The front of a drone's body covers the camera's suspension and a satellite receiver. Datum: the equipment tray's underside, over the hub's middle; all distances in mm.

- The tray has M3 threads 38 each side, 202 ahead. It is 1.2 thick and runs on in two prongs, whose outer corners lie 19 each side, 266 ahead.
- The body behind is about 120 wide and ends on a seam leaning aft, from 194 ahead at 2 up to 161 ahead at 76 up. The cover behind that seam comes off often, upward and aft. A notch in the middle of its front edge, 32 wide and running back to 144 ahead, is for this part to fill.
- The receiver, 32 square, hangs with its top 62 up. It has M3 threads at 24 each side, 192 ahead, and at 22 each side, 171 ahead. It needs a view of the sky through material that passes radio.
- A plate on rubber mounts reaches 266 ahead and 16 up. The camera's neck hangs from it through the floor, 20 wide between 213 and 245 ahead. From there a hood, 11 wide and up to 5 up, runs on to 268 ahead over the neck's round top, which is 38 across, centred 263 ahead and 6 below the datum. All of it must swing freely by a few millimetres.
- Trim blocks screw on at each flank with 2.2 mm tapping screws: 60 out, 212 ahead, 34.5 up; and 63 out, 192 ahead, 36 up.
- Spray from ahead; every unit inside is sealed by itself; 60 a year.

Radio has to pass, so metal and carbon are out. PA12 passes it, and printing gives the double curve, the bosses and the recesses without a tool.

The skin is 1.2 mm. Two short posts in the floor stand under the tray and take screws from below. Four bosses hang from the roof for the receiver's screws, whose heads sink into 6.2 mm recesses. Between them a shallow bed takes a separate window. Both run on some 16 mm behind the seam, into the cover's notch.

The chin is cut away and the floor slotted 28 mm wide, which leaves the neck 4 mm to each side. From the chin's front edge to 245 ahead the cut reaches 2 above the datum. A strip of floor left on at the front would leave too little: 1.8 mm ahead of the hood, 2 mm over the round top, and about 0.1 mm beside the tray's prongs, which a printed skin may well touch. Without it the skin stays some 6 mm ahead of the hood, 8 mm over the round top and 0.8 mm above the prongs, so the neck has at least 4 mm everywhere. The larger opening lets in more spray, against which every unit inside is sealed. Along the top of the rear seam a lip runs on under the removable cover, so water that enters the gap meets a second wall. Round the window's tail no lip backs the gap, and water that enters there falls on sealed units.

Stubs of 6 mm stand out of the flanks for the trim blocks. The chin also has a tapering scallop on each side, whose tip the cut takes off.

CAD program (build123d, mm):

```python
"""Nose. The brief's datum lies at z = 260 here; ahead is -y and up is +z."""

import math
from functools import cache
from itertools import accumulate
from build123d import *

BOND = 0.2
SHELL_WALL, LAP_WALL, SEAM = 1.2, 2.8, 0.3
SHELL_BLENDS = (2.5, 2.5, 0, 0, 0)  # at each crease; brim and brow are crisp
SHELL = [  # floor edge, waist, brim, foot and edge of the crown, each from nose to tail
    [(7, -273, 256), (20, -264, 256), (37, -236, 255), (52, -195, 255), (57, -120, 255), (58, -20, 255), (57, 70, 255), (52, 135, 255), (36, 170, 255), (10, 180, 255)],
    [(8, -283, 281), (23, -275, 283), (40, -253, 288), (58, -206, 296), (67, -120, 300), (68, -20, 302), (66, 70, 298), (59, 140, 286), (40, 176, 275), (12, 186, 272)],
    [(8, -281, 288), (22, -273, 291), (38, -252, 299), (55, -205, 314), (65, -120, 325), (66, -20, 328), (64, 70, 323), (57, 140, 308), (39, 175, 293), (11, 183, 288)],
    [(6, -263, 298), (16, -257, 300), (28, -239, 306), (42, -201, 318), (51, -120, 330), (53, -20, 334), (52, 70, 331), (47, 137, 320), (33, 168, 306), (9, 175, 301)],
    [(4, -252, 319), (12, -247, 320), (23, -231, 323), (35, -197, 331), (40, -120, 346), (39, -20, 351), (38, 70, 349), (35, 130, 340), (24, 156, 331), (7, 163, 328)],
]
NOSE_SEAM = [(-187, 245), (-194, 262), (-185, 292), (-170, 321), (-167, 326), (-161, 336), (-150, 365)]
CHIN_NOTCH = [(-285, 250), (-285, 262), (-245, 262), (-231, 265), (-220, 250)]  # open to the front, and 0.8 above the tray's prongs
CHIN_SCALLOP = [((54, -224, 256), 18), ((29, -270, 249), 10)]  # centre and radius of its round rear end, and of its tip
NOSE_SCREW, GNSS_SCREWS, GNSS_Z, GNSS_SEAT = (38, -202), [(24, -192), (22, -171)], 322, 330.5
WINDOW, WINDOW_AT, WINDOW_SLOPE = (29, 31, 68), (0, -210, 326), 15  # width in front and behind, and length; the middle of its front edge
BLOCK_SCREWS = [(60, -212, 294.5), (63, -192, 296)]
TRAY_Z = 260
UP, DOWN = (Align.CENTER, Align.CENTER, Align.MIN), (Align.CENTER, Align.CENTER, Align.MAX)
SIDES = (1, -1)


def facing(origin, way, x_dir=None):
    """A place whose z points that way."""
    return Location(Plane(origin, x_dir, way) if x_dir else Plane(origin, z_dir=way))


def polar(radius, angle):
    return radius * math.cos(math.radians(angle)), radius * math.sin(math.radians(angle))


def both_sides(points):
    return [(side * p[0], *p[1:]) for side in SIDES for p in points]


def closed(half):
    """An outline from its right half."""
    return [*half, *[(-x, y) for x, y in reversed(half)]]


def bore(d, depth):
    Cylinder(d / 2, depth, align=DOWN, mode=Mode.SUBTRACT)


def outline(points, radius=0, plane=Plane.XY, grow=0):
    """A polygon with rounded corners."""
    with BuildSketch() as sketch:
        Polygon(*points, align=None)
        if radius:
            fillet(sketch.vertices(), radius)
        if grow:
            offset(amount=grow)
    face = sketch.face()
    return plane * (face if face.normal_at().Z > 0 else -face)


def across(points, half=100):
    """A side view (y, z), drawn right across the product."""
    return Solid.extrude(outline(points, plane=Plane.YZ.offset(-half)), (2 * half, 0, 0))


def upright(face, low, high):
    return Solid.extrude(Pos(0, 0, low) * face, (0, 0, high - low))


def fair(points, steps):
    """A line from bow to stern that leaves and meets the centre almost square."""
    ends = [Vector(1, 0.3, 0) * (points[1] - points[0]).length / (steps[1] - steps[0]), Vector(-1, 0.3, 0) * (points[-1] - points[-2]).length / (steps[-1] - steps[-2])]
    return Edge.make_spline(points, ends, parameters=steps, scale=False)


def inset(lines, steps, wall):
    """The crease lines of the same body, one wall further in."""
    moved = []
    for j, line in enumerate(lines):
        edge, row = fair(line, steps), []
        for i, p in enumerate(line):
            along, run = edge.tangent_at(p), line[min(i + 1, len(line) - 1)] - line[max(i - 1, 0)]
            lid = Vector(0, -run.Z, run.Y).normalized()
            below = along.cross(p - lines[j - 1][i]).normalized() if j else -lid
            above = along.cross(lines[j + 1][i] - p).normalized() if j + 1 < len(lines) else lid
            row.append(p - (below + above) * wall / (1 + below.dot(above)))
        moved.append(row)
    return moved


def skin(creases, widths, wall=0):
    """A symmetric body planked between crease lines, each blended over its width; with wall, the room inside it."""
    lines = [[Vector(p) for p in line] for line in creases]
    steps = [0, *accumulate(math.dist(a, b) for a, b in zip(creases[2], creases[2][1:]))]
    if wall:
        lines, widths = inset(lines, steps, wall), [width and max(width - wall / 3, 1) for width in widths]

    def loop(points):
        side, (bow, stern) = fair(points, steps), [Edge.make_line(p, (-p.X, p.Y, p.Z)) for p in (points[0], points[-1])]
        return [side, stern, side.mirror(Plane.YZ), bow]

    def set_back(line, toward, blend):
        return [p + (q - p) * min(blend / (q - p).length, 0.4) for p, q in zip(line, toward)]

    def middle(line):
        spine = [Vector(0, p.Y, p.Z) for p in line]
        return [spine[1], (spine[1] + spine[2]) / 2, *spine[2:-2], (spine[-2] + spine[-3]) / 2, spine[-2]]

    rows, blends = [middle(lines[0]), *lines, middle(lines[-1])], []
    for below, line, above, width in zip(rows, rows[1:], rows[2:], widths):
        start, end = set_back(line, below, width), set_back(line, above, width)
        blends.append([loop(start), loop([(a + 2 * p + b) / 4 for a, p, b in zip(start, line, end)]), loop(end)] if width else [loop(line)])
    faces = [Face.make_surface_from_curves(rim[0], rim[2]) for rim in (blends[0][0], blends[-1][-1])]
    faces += [face for loops in blends if loops[1:] for face in Shell.make_loft([Wire(edges) for edges in loops]).faces()]
    faces += [Face.make_surface_from_curves(a, b) for low, high in zip(blends, blends[1:]) for a, b in zip(low[-1], high[0])]
    return Solid(Shell(faces))


@cache
def shell(wall=0):
    return skin(SHELL, SHELL_BLENDS, wall)


def shifted(line, y=0, z=0):
    return [(a + y, b + z) for a, b in line]


def ahead_of(seam):
    return across([(-300, 240), (seam[0][0], 240), *seam, (seam[-1][0], 380), (-300, 380)])


def lapped(own, lap, core):
    """A piece of the shell: the wall within own, a lip under its neighbour within lap, and a doubled edge outside core."""
    body = (shell() & own).fuse(shell(SHELL_WALL + SEAM) & lap)
    return body.cut(shell(SHELL_WALL) & core).cut(shell(LAP_WALL))


FLOOR_Z = SHELL[0][4][2]
WINDOW_PLACE = Pos(*WINDOW_AT) * Rot(WINDOW_SLOPE, 0, 0)


def window_slab(low, high, grow=0):
    """The window's U, between two levels over its face."""
    front, rear, length = WINDOW
    with BuildSketch() as sketch:
        add(outline(closed([(front / 2 + grow, -grow), (rear / 2 + grow, length + grow)])))
        fillet(sketch.vertices().group_by(Axis.Y)[0], 9 + grow)
        fillet(sketch.vertices().group_by(Axis.Y)[-1], max(2 + grow, 1))
    return WINDOW_PLACE * upright(sketch.face(), low, high)


def chin_scallop(side, grow=0):
    """A drop that lies along the chin's edge, round behind and tapering toward the front."""
    (rear, big), (tip, small) = [(Vector(side * x, y, z), r + grow) for (x, y, z), r in CHIN_SCALLOP]
    length = (tip - rear).length
    shoulder = polar(big, math.degrees(math.asin((big - small) / length)))
    with BuildPart() as drop:
        with BuildSketch(Plane.XZ):
            with BuildLine():
                ThreePointArc((0, -big), polar(big, -45), shoulder)
                Polyline(shoulder, (small, length), (0, length), (0, -big))
            make_face()
        revolve(axis=Axis.Z)
    return facing(rear, tip - rear, (tip - rear).cross(Vector(0, 0, -side))) * drop.part


with BuildPart() as nose:
    crown = shifted(NOSE_SEAM[4:], 1, 2)  # a lip under the removable cover's front edge
    core = ahead_of([(220, 250), (220, 300)]) - across([*shifted(crown, -6), *shifted(crown[::-1], 8)])
    add(lapped(ahead_of(NOSE_SEAM), across([*shifted(crown, -5), *shifted(crown[::-1], 5)]), core))
    bed = -SHELL_WALL - BOND / 2
    add([window_slab(bed - 1.8, 5, SEAM + SHELL_WALL) & shell(SHELL_WALL / 2) & ahead_of(shifted(NOSE_SEAM, -1)), window_slab(bed - 1.8, bed)])  # the window's bed runs on into the notch of the removable cover
    add([window_slab(bed, 10, SEAM), window_slab(-10, 0, -3)], mode=Mode.SUBTRACT)
    for side in SIDES:
        add(chin_scallop(side, SHELL_WALL) & shell(SHELL_WALL / 2))
        add(chin_scallop(side), mode=Mode.SUBTRACT)
    add(across(CHIN_NOTCH), mode=Mode.SUBTRACT)
    add(upright(outline(closed([(8, -270), (14, -255), (14, -180)])), 250, 262), mode=Mode.SUBTRACT)  # way for the camera's neck
    with Locations(*both_sides([(*NOSE_SCREW, TRAY_Z)])):
        Cylinder(4, TRAY_Z - FLOOR_Z + 0.5, align=DOWN)
        bore(3.4, 8)
    add([(Pos(x, y, GNSS_Z) * Solid.make_cylinder(4.3, 25)) & shell(SHELL_WALL / 2) for x, y in both_sides(GNSS_SCREWS)])
    with Locations(*[(x, y, GNSS_SEAT) for x, y in both_sides(GNSS_SCREWS)]):
        bore(3.4, 10)
        Cylinder(3.1, 15, align=UP, mode=Mode.SUBTRACT)
    with Locations(*[facing(p, (p[0], 0, 0)) for p in both_sides(BLOCK_SCREWS)]):
        Cylinder(3, 8, align=DOWN)
        bore(1.7, 8)

result = nose.part
```
